Lower edge of a floor robot's sprung front bumper. It guides the bumper and keeps it from lifting off.

- Datum: body centre, floor z = 0, front −y; mm and degrees from straight ahead.
- Bumper above, fitted from the front: lower edge at z 29.2, outer radius 165, ends at y = 2. Six bosses for 2.2 mm screws end at z 19, radius 155.5, at ±9, ±44 and ±78.
- Chassis: shelf underside z 19.5, out to radius 153.5. Two 4 mm pegs point down to z 17 at (±152.3, −14).
- Two paddles push the bumper outward at ±35 with 1.2 N each. A knock from one side must move only that side's paddle.
- Travel: 4 back, or 2.7 sideways with at most 2 back. Ribs inside the bumper then stop on the chassis's front wall.
- Keep clear of two skids (|x| < 10, out to y −149.3), of two more at ±25, out to radius 147, of the wheel bays' walls at |x| = 142.3, and of drop sensors at 0 and ±66, 12 wide, out to radius 149.
- 60,000 a year.

The strip has to reach under the chassis shelf, yet the bumper must go on from the front. Making it a separate piece, screwed on from below, solves that: its flat inner edge starts at radius 151.5 and lies 0.5 mm under the shelf.

Each peg runs in a slot that closes to a V at the rear. The paddles push the bumper forward, so the points of the Vs settle on the pegs and centre it. The V's flanks lie at 35° to the cross direction, square to one paddle's push. A side knock therefore slides the bumper along a flank and leaves the far paddle still. The slots are 9.5 mm wide for the sideways travel, and leave 0.35 mm beyond the 4 mm stroke, so the bumper's ribs take a knock from the front, not the pegs. A knock square from the side still puts about 60% of its force on the two pegs, through the flanks. At 100 N that is 31 N each, 1.5 mm below the shelf, and bends a 4 mm peg with 7 MPa, which a moulded peg bears easily.

Three notches in the inner edge clear skids and sensors when the bumper is pushed in. The skids at ±25° need none, as the edge stays 0.8 mm off them in a straight knock and 0.4 mm in a slanting one, which moves the bumper 4 back and 1 sideways. The slots' inner walls stay 0.45 mm off the wheel bays. I mould it in PC-ABS, 2 mm thick at the flat.

The part in CadQuery (millimetres):

```python
"""Bumper strip. The springs draw the points of its two V slots on to the pegs. The flanks lie square to the paddles' push,
so a knock from one side slides the bumper along them, and turns that side's paddle alone."""

from math import cos, radians, sin, tan
import cadquery as cq

RADIUS = 165
STRIP_TOP = 29
STRIP_BOTTOM = 17
BUMPER_END = 2
WALL, RIB_DRAFT = 2, 0.6
CLEAR_S = 2.4


def both(*points):
    """All points on the right, then their mirror images on the left."""
    return [(side * x, y) for side in (1, -1) for x, y in points]


def ahead(r, angle):
    """A point at radius r, so many degrees to the right of straight ahead."""
    return r * sin(radians(angle)), -r * cos(radians(angle))


BUMPER_TRAVEL = 4
BUMPER_BOSS_R = 155.5
BUMPER_BOSS_ANGLES = (9, 44, 78)
GUIDE_PEG = (152.3, -14)
GUIDE_D, BUMPER_SWAY = 4, 2.7
BUMPER_SCREWS = both(*[ahead(BUMPER_BOSS_R, a) for a in BUMPER_BOSS_ANGLES])
NOSE_ANGLE = 35
CLIFF_ANGLES = (0, 66, -66)


def block(x0, x1, y0, y1, z0, z1):
    return (
        cq.Workplane("XY", origin=((x0 + x1) / 2, (y0 + y1) / 2, z0))
        .rect(x1 - x0, y1 - y0)
        .extrude(z1 - z0)
    )


(x, y), r = GUIDE_PEG, GUIDE_D / 2 + 0.05
tip, half, end = y + r / cos(radians(NOSE_ANGLE)), BUMPER_SWAY + r, y - BUMPER_TRAVEL - r - 0.3
shoulder = tip - half * tan(radians(NOSE_ANGLE))
cut_z0, cut_z1 = STRIP_BOTTOM - 1, STRIP_BOTTOM + WALL + 0.1

strip = (
    cq.Workplane("YZ")
    .polyline([
        (151.5, STRIP_BOTTOM),
        (160.4, STRIP_BOTTOM),
        (RADIUS - 0.6, STRIP_TOP - 0.6),
        (RADIUS - 1.1, STRIP_TOP),
        (162.4, STRIP_TOP),
        (158.7, STRIP_BOTTOM + WALL),
        (151.5, STRIP_BOTTOM + WALL),
    ])
    .close()
    .revolve(360, (0, 0, 0), (0, 1, 0))
    .faces("<Z")
    .edges(cq.selectors.RadiusNthSelector(-1))
    .fillet(3)
)

# The ends lean forward towards the bottom
lean = (STRIP_TOP - cut_z0) * tan(radians(RIB_DRAFT))
front = (
    cq.Workplane("YZ")
    .polyline([(-200, cut_z0), (BUMPER_END - lean, cut_z0), (BUMPER_END, STRIP_TOP), (-200, STRIP_TOP)])
    .close()
    .extrude(200, both=True)
)
strip = strip.intersect(front)

# Guide slots, screw holes, and notches for the skids and the drop sensors
lug = (
    block(x - half - 2.1, 155, end - 2.5, y + 4.5, STRIP_BOTTOM, STRIP_BOTTOM + WALL)
    .edges("|Z")
    .fillet(1)
)
slot = (
    cq.Workplane("XY", origin=(0, 0, cut_z0))
    .polyline([(x, tip), (x - half, shoulder), (x - half, end), (x + half, end), (x + half, shoulder)])
    .close()
    .extrude(cut_z1 - cut_z0)
    .edges("|Z")
    .fillet(r)
)
screw_holes = (
    cq.Workplane("XY", origin=(0, 0, cut_z0))
    .pushPoints(BUMPER_SCREWS)
    .circle(CLEAR_S / 2)
    .extrude(cut_z1 - cut_z0)
)
strip = (
    strip.union(lug)
    .union(lug.mirror("YZ"))
    .cut(slot)
    .cut(slot.mirror("YZ"))
    .cut(screw_holes)
    .cut(block(-13, 13, -153.6, -140, cut_z0, cut_z1))
)
for a in CLIFF_ANGLES[1:]:
    notch = block(-11.5, 11.5, -152.8, -140, cut_z0, cut_z1)
    strip = strip.cut(notch.rotate((0, 0, 0), (0, 0, 1), a))

result = strip
```
